- Housing of an overhead balancer for 15 kg tools; oil mist; 8,000 a year.
- Datum: spindle axis; y rearward from cover joint, x right, z up (mm).
- Cover: spigot Ø167.85 × 2.5; M5 bolts at radius 88, 30/150/270° from x.
- Drum: radius 79.5 to y 82.5, coning to 37 at y 124. Its slack 4 mm rope must stay in the groove, its anchor (y 73.5) reachable.
- Spindle: turns only for setting; Ø11.95 journal, y 150–160, behind a Ø27.9 wheel.
- Worm, from below: x −21.5, y 142; journals Ø22 and Ø8; 0.9 kN upward.
- Hook shaft: Ø11.9, x 43, y 103, Ø18 head under z 62; 1.47 kN.
- Safety chain: 12 mm link; 1.47 kN.
- Rope exit: x 37, y 119 to x 69, y 87.5; Ø25 buffer stops at z −60.
- Lock plunger: Ø8.8, x 23, z 0; its Ø3 cross pin rests at y 164.5 and, turned by 90°, drops 6 mm to lock.
- Stop pins: Ø8, radial, y 20, at the bolts' angles, countersunk flush at 150° and 270°; each held by an M5 set screw from the rear at radius 90; about 3.3 kN sideways.

One housing has to locate the drum, spindle, worm and both suspensions, so I die cast it in A380 with walls near 3 mm and machine the joint face, fits and threads.

- **Cone:** it follows the drum at about 2.6 mm. A 4 mm rope can't pass through that gap, so under the cone it stays in its groove. A rear window opens the way to the rope's anchor.
- **Hook boss:** a 12.2 mm bore, 27.5 mm long, guides the shaft. The head presses on its seat with 1,470 N / 138 mm² = 11 MPa.
- **Safety eye:** 7 mm thick, with a drafted bore of at least 15.3 mm for the 12 mm link. Its two sides carry 1,470 / 64 = 23 MPa. The casting still needs a proof pull.
- **Worm bore:** it steps from 22 to 21.5 to 8 mm going up, so the worm enters from below and its thrust ends on a shoulder.
- **Spindle:** its rear journal runs directly in the aluminium, because it turns only during setting.
- **Lugs:** each carries a cover bolt and a stop pin.

The part in build123d (millimetres):

```python
"""Case."""

from math import cos, radians, sin, tan
from build123d import *

CASE_R, ROOM_R, WALL, DRAFT = 87.5, 83.7, 3, 2
SLOPE = tan(radians(DRAFT))
STOCK = 0.5  # on cast faces that are machined
CONE_Y, CONE_R, BACK_Y, BACK_R = 85, 85, 130, 38.5  # the cone runs too close to the drum for a slack rope to leave its groove
SPIGOT_R = 84
REGISTER_H = 3
LUGS, LUG_R, LUG_Y, BOLT_R = (30, 150, 270), 96, 36, 88
EYE_ANGLE, EYE_AT, EYE_D, EYE_R, EYE_T, EYE_FLANK = 99.5, 95.5, 15, 12.5, 7, 22
HOOK_X, HOOK_Y, BOSS_W, BOSS_TOP, SEAT_Z = 43, 103, 26, 89.5, 62
HOOD_X, HOOD_Y, HOOD_Z, HOOD_KNEE = 90, 73, -60, 90
ROPE_SLOT = (25, 119.5, 5), (56, 89, 9), (61, 76, 4), (85.3, 76, 4), (84.8, 89, 4), (58, 111, 9), (35.5, 128, 5)
WINDOW, WINDOW_R, WINDOW_Y = (168, 240), 50, 67
BLOCK_Y, BLOCK_Z, WHEEL_FLOOR, POCKET_D = 160, (-25, 20.5), 150.2, 30
M5 = 5
M5_CORE = 3.6
M5_DRILL = 4.2
TAP_ROOM = 1.5
CASE_THREAD = 12.2
DRUM_R = 79.5
MODULE = 1.5
WORM_PITCH_D = 18
WORM_X, WORM_Y, WORM_BORE, WORM_ROOM, WORM_TIP, WORM_SHOULDER = -21.5, 142, 22, 21.5, 8, 13
WORM_D = WORM_PITCH_D + 2 * MODULE
WORM_BORE_L = 10
WORM_END = 24.5
THRUST_T = 1.2
WORM_FLOOR = WORM_SHOULDER + THRUST_T
REAR_BORE = 12
STOP_HOLE = 8.2
STOP_L = 17
STOP_SEAT = 95.5
SET_SCREW_R = 90
ARREST_Y, STOP_SINK = 20, 11.4  # the plane of the stop pins; the countersink of the two flush ones
LOCK_X = 23
LOCK_BORE = 9
LOCK_GUIDE = 5.3
LOCK_FLOOR = 154
LOCK_TOP = 165
LOCK_DROP = 6
CROSS_D = 3
CROSS_Y = 164.5
SHAFT_HEAD = (18, 4)
SWIVEL_BORE = 12.2
CUT, ON = Mode.SUBTRACT, (Align.CENTER, Align.CENTER, Align.MIN)


def front(y):
    """The plane at depth y, seen from the front."""
    return Plane.XZ.offset(-y)


def polar(r, angle):
    return r * cos(radians(angle)), r * sin(radians(angle))


def around(r, angle, y):
    x, z = polar(r, angle)
    return x, y, z


def forward(*point):
    """A place whose z points to the front."""
    return Pos(*point) * Rot(X=90)


def rearward(*point):
    return Pos(*point) * Rot(X=-90)


def outward(r, angle, y):
    return Pos(around(r, angle, y)) * Rot(Y=90 - angle)


def outline(*corners):
    """A polygon; a third number rounds that corner."""
    with BuildSketch() as sketch:
        Polygon(*[c[:2] for c in corners], align=None)
        for x, y, radius in (c for c in corners if len(c) == 3):
            fillet(sketch.vertices().sort_by_distance((x, y, 0))[0], radius)
    return sketch.sketch


def turned(*profile, axis=Axis.Y):
    """A solid of revolution from (radius, place along the axis)."""
    with BuildPart() as part:
        with BuildSketch(Plane.XY if axis == Axis.Y else Plane.XZ):
            add(outline(*profile))
        revolve(axis=axis)
    return part.part


def core(d, mouth, end):
    """A drafted round along Y, d across at its mouth."""
    return turned((0, mouth), (d / 2, mouth), (d / 2 - SLOPE * abs(end - mouth), end), (0, end))


def tapped(depth):
    """A blind M5 hole."""
    floor = -depth - TAP_ROOM
    return turned((0, 0), (M5 / 2, 0), (M5 / 2, -depth), (M5_DRILL / 2, -depth), (M5_DRILL / 2, floor), (0, floor - 0.3 * M5_DRILL), axis=Axis.Z)


def roots(builder):
    """The edges where the last feature grows out of the body."""
    return [edge for edge in builder.edges(Select.NEW) if edge.is_interior]


def case_room():
    """The inside of the case, with the rope hood and the pocket for the hook shaft's head."""
    floor, cone, wide = BACK_Y - WALL, CONE_Y - 1, CONE_R - WALL - 0.2
    with BuildPart() as room:
        for y, left, right, low, high in ((cone - 1, 20, 89, HOOD_Z + 3.3, 1.5), (floor, 21.5, 43.5, HOOD_Z + 4.8, 0)):
            with BuildSketch(front(y)):
                Polygon((left, high), (left, low), (right, low), (right, high), align=None)
        loft()
        add(core(2 * wide - 0.2, cone - 2, BACK_Y), mode=Mode.INTERSECT)
        add(turned((0, -1), (ROOM_R, -1), (wide + 0.7, WINDOW_Y - 1), (wide, cone), (BACK_R - 1, floor), (0, floor)))
        seat, mouth = SHAFT_HEAD[0] / 2 + 0.5, cone - 1 - HOOK_Y
        with BuildSketch(Plane((HOOK_X, HOOK_Y, SEAT_Z))):
            add(outline((-seat - 0.5, mouth), (seat + 0.5, mouth), (seat - 0.3, seat, 9), (0.3 - seat, seat, 9)))
        extrude(amount=-45)
        with Locations((HOOK_X, HOOK_Y, SEAT_Z)):
            Cylinder(seat + 1.5, 15, align=ON, mode=CUT)
    return room.part


def rope_slot():
    with BuildPart() as slot:
        with BuildSketch(Plane.XY.offset(HOOD_Z - 8)):
            add(outline(*ROPE_SLOT))
        extrude(amount=45, taper=1.5)
    return slot.part


def rope_hood():
    with BuildPart() as hood:
        for z, right, face, knee, back in ((6, CONE_R - 0.3, HOOD_Y - SLOPE * (6 - HOOD_Z), HOOD_KNEE + 2, 45), (HOOD_Z, HOOD_X, HOOD_Y, HOOD_KNEE, 48)):
            with BuildSketch(Plane.XY.offset(z)):
                side = lambda y: right - SLOPE * (y - HOOD_Y)
                Polygon((14 + SLOPE * face, face), (side(face), face), (side(knee), knee), (back, BACK_Y), (14 + SLOPE * BACK_Y, BACK_Y), align=None)
        loft()
        split(bisect_by=Plane((0, BACK_Y, WALL), z_dir=(0, -SLOPE, -1)))
    return hood.part


def worm_block():
    with BuildPart() as block:
        with BuildSketch(Plane((WORM_X, 0, 0))):
            add(outline((-15, BACK_Y - 7), (15, BACK_Y - 7), (14, WORM_Y + 14.5, 12), (-14, WORM_Y + 14.5, 12)))
        extrude(amount=30, both=True)
        for z, up in ((BLOCK_Z[0] + 1, 1), (BLOCK_Z[1], -1)):
            split(bisect_by=Plane((0, WORM_Y, z), z_dir=(0, -SLOPE, up)))
    return block.part


def worm_core():
    return Pos(WORM_X, WORM_Y, 0) * turned((0, -130), (WORM_D / 2, -130), (WORM_D / 2, BLOCK_Z[0]), (9.4, WORM_FLOOR - STOCK), (0, WORM_FLOOR - STOCK), axis=Axis.Z)


def case_casting():
    with BuildPart() as case:
        add(turned((0, -STOCK), (CASE_R, -STOCK), (CONE_R, CONE_Y, 4), (BACK_R, BACK_Y), (0, BACK_Y)))
        # bolt lugs
        with BuildSketch(front(-STOCK)):
            with PolarLocations(0, len(LUGS), LUGS[0]):
                add(outline((80, -12), (LUG_R, -7.5, 2.5), (LUG_R, 7.5, 2.5), (80, 12)))
        extrude(amount=-LUG_Y - STOCK, taper=DRAFT)
        fillet(roots(case), 1.5)
        for r, mouth, end in ((BOLT_R, -STOCK, CASE_THREAD + 1), (SET_SCREW_R, LUG_Y, ARREST_Y + 0.5)):
            with Locations([around(r, angle, 0) for angle in LUGS]):
                add(core(M5_CORE, mouth, end), mode=CUT)
        # safety eye
        with BuildSketch(front(-STOCK)):
            with PolarLocations(EYE_AT, 1, EYE_ANGLE):
                apex = EYE_R / sin(radians(EYE_FLANK))
                foot = (apex + 16) * tan(radians(EYE_FLANK))
                add(outline((-16, -foot), (apex, 0, EYE_R), (-16, foot)))
        extrude(amount=-EYE_T - STOCK, taper=DRAFT)
        fillet(roots(case), 2.5)
        with Locations(around(EYE_AT, EYE_ANGLE, 0)):
            add(core(EYE_D + 1, EYE_T + 3, -STOCK), mode=CUT)
        # hook boss and its gusset; the boss is round for an even wall
        with Locations((HOOK_X, HOOK_Y, 15)):
            Cone(BOSS_W / 2 + 1.3, BOSS_W / 2, BOSS_TOP - 15, align=ON)
        fillet(roots(case), 1.5)
        fillet(case.faces().sort_by_distance((HOOK_X, HOOK_Y, BOSS_TOP))[0].edges(), 3)
        for z, length, thick in ((58, 17, 6), (86.5, 12.5, 4), (BOSS_TOP - 0.3, 3.5, 3.8)):
            with BuildSketch(Plane((HOOK_X - 9.5, HOOK_Y - 2, z))):
                Rectangle(length, thick, align=(Align.MAX, Align.CENTER))
        loft(ruled=True)
        with BuildSketch(front(HOOK_Y)):  # roof of the pocket for the hook shaft's head
            with Locations((HOOK_X, SEAT_Z + WALL)):
                add(outline((-13.3, -30), (13.3, -30), (12.8, 0, 2), (-12.8, 0, 2)))
        extrude(amount=HOOK_Y - CONE_Y + 4)
        add(rope_hood())
        # worm block, spindle boss and lock boss
        add(worm_block())
        add(turned((0, BACK_Y - 1), (POCKET_D / 2 + 4, BACK_Y - 1), (POCKET_D / 2 + 3.2, WHEEL_FLOOR + 4, 2), (10.3, WHEEL_FLOOR + 4), (10, BLOCK_Y, 1), (0, BLOCK_Y)))
        with Locations((LOCK_X, 0, 0)):
            add(core(18, BACK_Y - 1, LOCK_TOP))
            add(core(LOCK_BORE - 0.7, BACK_Y - WALL, LOCK_FLOOR - STOCK), mode=CUT)
        for drop, angle in ((0, 0), (LOCK_DROP, 90)):  # release notch and lock notch
            with BuildSketch(front(LOCK_TOP)):
                with Locations((LOCK_X, 0)):
                    Rectangle(18, CROSS_D + 1.6, rotation=angle)
            extrude(amount=LOCK_TOP - CROSS_Y + CROSS_D / 2 + drop, taper=3, mode=CUT)
        add(case_room(), mode=CUT)
        add(rope_slot(), mode=CUT)
        add(core(POCKET_D + 1.7, BACK_Y - WALL, WHEEL_FLOOR - STOCK), mode=CUT)
        add(core(REAR_BORE - 0.7, WHEEL_FLOOR - 1, BLOCK_Y), mode=CUT)
        add(worm_core(), mode=CUT)
        with Locations((HOOK_X, HOOK_Y, SEAT_Z)):
            Cone(5.1, 5.9, BOSS_TOP - SEAT_Z, align=ON, mode=CUT)
        # service window
        with BuildSketch(front(WINDOW_Y)):
            a, b = WINDOW
            add(outline(*[(*polar(WINDOW_R, b + (a - b) * k / 2), 25 if k == 1 else 5) for k in range(3)], polar(120, a), polar(120, b)))
        extrude(amount=WINDOW_Y - BACK_Y, taper=-2 * DRAFT, mode=CUT)
    return case.part


with BuildPart() as case:
    add(case_casting())
    split(bisect_by=front(0), keep=Keep.BOTTOM)
    for x, d, depth in ((0, 2 * SPIGOT_R, REGISTER_H), (0, POCKET_D, WHEEL_FLOOR), (0, REAR_BORE, BLOCK_Y),
                        (LOCK_X, LOCK_BORE, LOCK_FLOOR), (LOCK_X, LOCK_GUIDE, LOCK_TOP)):
        with Locations(rearward(x, 0, 0)):
            Cylinder(d / 2, depth, align=ON, mode=CUT)
    with Locations((WORM_X, WORM_Y, BLOCK_Z[0])):
        for d, z in ((WORM_BORE, BLOCK_Z[0] + WORM_BORE_L), (WORM_ROOM, WORM_FLOOR), (WORM_TIP, WORM_END)):
            Cylinder(d / 2, z - BLOCK_Z[0], align=ON, mode=CUT)
    with Locations((HOOK_X, HOOK_Y, SEAT_Z)):
        Cylinder(SWIVEL_BORE / 2, BOSS_TOP - SEAT_Z, align=ON, mode=CUT)
    for angle in LUGS:
        with Locations(forward(*around(BOLT_R, angle, 0))):
            add(tapped(CASE_THREAD), mode=CUT)
        with Locations(outward(DRUM_R, angle, ARREST_Y)):
            Cylinder(STOP_HOLE / 2, STOP_L, align=ON, mode=CUT)
        with Locations(rearward(*around(SET_SCREW_R, angle, ARREST_Y))):
            Cylinder(M5 / 2, LUG_Y - ARREST_Y, align=ON, mode=CUT)
    with Locations([outward(STOP_SEAT, angle, ARREST_Y) for angle in LUGS[1:]]):
        add(turned((0, -STOP_SINK / 2), (STOP_SINK / 2 + 1, 1), (0, 1), axis=Axis.Z), mode=CUT)

result = case.part
```
